A robot welding gun needs a small housing for the circuit board that gathers its sensor leads. It sits on a flat metal plate. Measured from the middle of its footprint, the plate has M4 threads at (±26.5, ±20), and four 3 mm leads come up through it at (0, 32). The board is 35 × 64 × 1.6 mm, centred at (0, −9), with fixing holes ±13.5 and ±28 from its own centre; it takes self-tapping 2.9 mm screws. A panel socket with a 16 mm stem, reaching 15 mm in from the wall's outer face, must face the −x side. A bent steel cover, 44 mm wide with 1.5 mm inside bends, closes the top at a height of 49 mm and both ends, which it spans with 91.2 mm inside. Expect spatter and knocks, but no real load. 200 a year.

At 200 a year a mould doesn't pay for a box this simple, so it is printed in ABS, standing on its floor with the open top upward. Nothing then overhangs except the round socket hole.

The body is 44 × 90 × 49 mm with 3 mm walls, which leaves 0.6 mm to the cover at each end. The top edges are chamfered 1.2 mm so that they don't foul the cover's bends. Inside, 38 × 84 mm takes the board and leaves its edge 2 mm clear of the 14 mm lead hole.

Four 7 mm posts hold the board 8 mm above the floor. Their 2.3 mm holes for the self-tapping screws are 9 mm deep and end in the floor, with 2 mm left beneath. The socket's 16.4 mm hole is 33 mm up, so its stem passes above the board. The floor widens into 3 mm lugs at both sides, where the M4 screws stay reachable from outside.

The model, in build123d:

```python
"""Signal box."""

import math
from collections import namedtuple
from build123d import *

X = Vector(1, 0, 0)
Z = Vector(0, 0, 1)
NEAR, FAR = -1, 1
SIDES = (NEAR, FAR)
UP = (Align.CENTER, Align.CENTER, Align.MIN)
CUT = Mode.SUBTRACT
BOX_W, BOX_L, BOX_H, BOX_WALL = 44, 90, 49, 3
BOX_LUGS = [(s * 26.5, v) for s in SIDES for v in (-20, 20)]
BOX_ENTRY, BOX_ENTRY_D = (0, 32), 14
BOX_SOCKET = (0, 33)  # along the box, and height
SIGNAL_BOARD_AT = (0, -9)
SIGNAL_BOARD_Z = 11
SIGNAL_BOARD_HOLES = [(u, v) for u in (-13.5, 13.5) for v in (-28, 28)]
Stage = namedtuple("Stage", "tool d depth through pitch", defaults=(False, 0))


def drilled(d, depth, through=False):
    return (Stage("drill", d, depth, through),)


def drill(hole, way, spots):
    """Cuts a hole into the piece in hand at each spot, along way."""
    add([on(spot, way) * Solid.make_cylinder(stage.d / 2, stage.depth) for spot in spots for stage in hole], mode=CUT)


def on(point, way, x_dir=None):
    """The place at a point whose z axis lies along way."""
    return Plane(origin=point, z_dir=way, x_dir=x_dir).location


def at_x(x, points):
    return [(x, y, z) for y, z in points]


def at_z(z, points):
    return [(x, y, z) for x, y in points]


def box(across, up, radius=0):
    return [(across[0], up[0], radius), (across[1], up[0], radius), (across[1], up[1], radius), (across[0], up[1], radius)]


def both(half):
    return (-half, half)


def bent_line(corners, closed=False):
    """Straights through a list of (point, radius), with an arc at each corner that has a radius."""
    spots, runs = [Vector(point) for point, radius in corners], []
    for k, spot in enumerate(spots):
        radius = corners[k][1]
        if radius:
            back, ahead = (spots[k - 1] - spot).normalized(), (spots[(k + 1) % len(spots)] - spot).normalized()
            half = math.radians(back.get_angle(ahead)) / 2
            crown = spot + (back + ahead).normalized() * (radius / math.sin(half) - radius)
            runs.append([spot + back * (radius / math.tan(half)), crown, spot + ahead * (radius / math.tan(half))])
        else:
            runs.append([spot])
    edges = []
    for run, following in zip(runs, runs[1:] + [runs[0] if closed else None]):
        if len(run) == 3:
            edges.append(Edge.make_three_point_arc(*run))
        if following and (following[0] - run[-1]).length > 1e-6:
            edges.append(Edge.make_line(run[-1], following[0]))
    return Wire(edges)


def rounded_line(points, closed=False):
    return bent_line([(p[:2], p[2] if len(p) > 2 else 0) for p in points], closed)


def top_view(points, z=0):
    return Plane.XY.offset(z) * Face(rounded_line(points, closed=True))


board_posts = [(u + SIGNAL_BOARD_AT[0], v + SIGNAL_BOARD_AT[1]) for u, v in SIGNAL_BOARD_HOLES]
with BuildPart() as case:
    extrude(top_view(box(both(BOX_W / 2), both(BOX_L / 2), 2)), BOX_H, dir=Z)
    chamfer(case.edges().group_by(Axis.Z)[-1], 1.2)  # clears the cover's bends
    extrude(top_view(box(both(BOX_LUGS[-1][0] + 6), both(BOX_LUGS[-1][1] + 7), 3)), BOX_WALL, dir=Z)
    extrude(top_view(box(both(BOX_W / 2 - BOX_WALL), both(BOX_L / 2 - BOX_WALL), 1), BOX_WALL), BOX_H, dir=Z, mode=CUT)
    with Locations(*board_posts):
        Cylinder(3.5, SIGNAL_BOARD_Z, align=UP)
    drill(drilled(2.3, 9), -Z, at_z(SIGNAL_BOARD_Z, board_posts))
    drill(drilled(4.5, BOX_WALL, True), Z, at_z(0, BOX_LUGS))
    drill(drilled(BOX_ENTRY_D, BOX_WALL, True), Z, at_z(0, [BOX_ENTRY]))
    drill(drilled(16.4, BOX_WALL, True), X, at_x(-BOX_W / 2, [BOX_SOCKET]))

result = case.part
```
